The drive-end bearing alone fixes a motor's shaft endways, so a cap must clamp its outer ring (6309, 100 mm outside) against a shoulder in the housing and keep the grease from the winding. Measured from the ring's free side face, the housing's 100 mm bore runs on for 4.6 mm to an end face with three M6 threads, 11 mm deep, on a 120 mm circle; their bolts are tightened to 10 N m, about 10 kN each. A 54 mm shaft turns through the cap at 1,460 rpm, and rotor blades sweep radii of 58 to 80 mm from 29 mm behind the ring, with a solid rotor ring from 46 mm; yearly need 6,000.

This cap is a clamp first and a grease cover second. Its spigot is 5 mm long where the housing leaves 4.6, so the plate stands 0.4 mm off the end face and all three bolts press on the bearing ring: 3 x 10 = 30 kN. If the plate touched first, the ring could shift.

That gap puts the plate in bending between the bolts at 60 mm radius and the spigot at 50. I make it 14 mm thick and estimate at most 140 MPa, still to be tested. At 10 mm the stress would be (14/10)², or about twice as high, too much for grey iron.

The spigot is bored out to 86 mm, so it bears on the outer ring only. A neck with a 55 mm bore surrounds the shaft with 0.5 mm of gap over some 23 mm, which holds grease back without rubbing. Bolt heads on spring washers end 4.4 mm short of the blades.

The cap is sand cast, then turned and drilled.

The model, in CadQuery:

```python
"""Drive inner cap. Its spigot meets the bearing ring at z = 5; the rotor lies toward -z."""

import math

import cadquery as cq

DRAFT = 1.5
BEARINGS = {6309: (50, 25, 31.3, 8.7)}  # outer radius, width, radii of inner ring and balls
DRIVE_BEARING_R = BEARINGS[6309][0]
CAP_EAR_R = 8
CAP_EAR_FILLET = 4
NOSE_R = 35.5
CAP_PLAY = 0.03
CAP_SPIGOT_H = 5
INNER_CAP_BORE_R = 27.5
DRIVE_CAP_R = 60
DRIVE_CAP_ROOM_R = 43
DRIVE_CAP_T, DRIVE_CAP_H = 14, 27  # the plate bears the full preload of its bolts across the 0.4 mm gap to the housing
CLEARANCE = {5: 5.5, 6: 6.6, 10: 11}


def revolved(*corners):
    """A solid of revolution about z from corners (r, z)."""
    return cq.Workplane("XZ").polyline(corners).close().revolve(360, (0, 0, 0), (0, 1, 0))


def polar(r, angle):
    return r * math.cos(math.radians(angle)), r * math.sin(math.radians(angle))


def cap_flange(r, thickness):
    """The three-eared plate of a bearing cap, below z = 0, where the spigot starts."""
    # the fillet centres lie at this angle to either side of each ear
    fillet_r = r + CAP_EAR_FILLET
    reach = CAP_EAR_R + CAP_EAR_FILLET
    spread = math.degrees(math.acos((r**2 + fillet_r**2 - reach**2) / (2 * r * fillet_r)))

    def ear_end(ear, side):
        """Where the fillet on one side of an ear meets the ear."""
        x, y = polar(r, ear)
        u, v = polar(fillet_r, ear + side * spread)
        return x + (u - x) * CAP_EAR_R / reach, y + (v - y) * CAP_EAR_R / reach

    plate = cq.Workplane("XY").moveTo(*polar(r, 30 + spread))
    for ear in (150, 270, 390):
        plate = (
            plate.threePointArc(polar(r, ear - 60), polar(r, ear - spread))
            .tangentArcPoint(ear_end(ear, -1), relative=False)
            .threePointArc(polar(r + CAP_EAR_R, ear), ear_end(ear, 1))
            .tangentArcPoint(polar(r, ear + spread), relative=False)
        )
    return plate.close().extrude(-thickness, taper=DRAFT)


def cap_spigot(r):
    return revolved((0, 0), (r, 0), (r, CAP_SPIGOT_H - 0.5), (r - 0.5, CAP_SPIGOT_H), (0, CAP_SPIGOT_H))


def inner_cap_bore(room, height):
    return [(room, CAP_SPIGOT_H), (room, 0), (room - 3, -3), (INNER_CAP_BORE_R, -3), (INNER_CAP_BORE_R, 1 - height), (INNER_CAP_BORE_R + 1, -height)]


DRIVE_CAP = (DRIVE_CAP_R, DRIVE_BEARING_R - CAP_PLAY, DRIVE_CAP_T, DRIVE_CAP_H, inner_cap_bore(DRIVE_CAP_ROOM_R, DRIVE_CAP_H))


def cap_nose(thickness, height):
    return (
        revolved((0, 1 - thickness), (NOSE_R + 8, 1 - thickness), (NOSE_R + 8, -thickness), (NOSE_R + 3.5, -thickness), (NOSE_R, -height), (0, -height))
        .edges(cq.selectors.RadiusNthSelector(1))
        .fillet(4)
        .edges("<Z")
        .fillet(1.5)
    )


def bearing_cap(r, spigot_r, thickness, height, bore, hole):
    return (
        cap_flange(r, thickness)
        .union(cap_nose(thickness, height))
        .union(cap_spigot(spigot_r))
        .cut(revolved((0, CAP_SPIGOT_H), *bore, (0, -height)))
        .copyWorkplane(cq.Workplane("XY"))
        .polarArray(r, 30, 360, 3)
        .hole(hole)
    )


result = bearing_cap(*DRIVE_CAP, CLEARANCE[6])
```
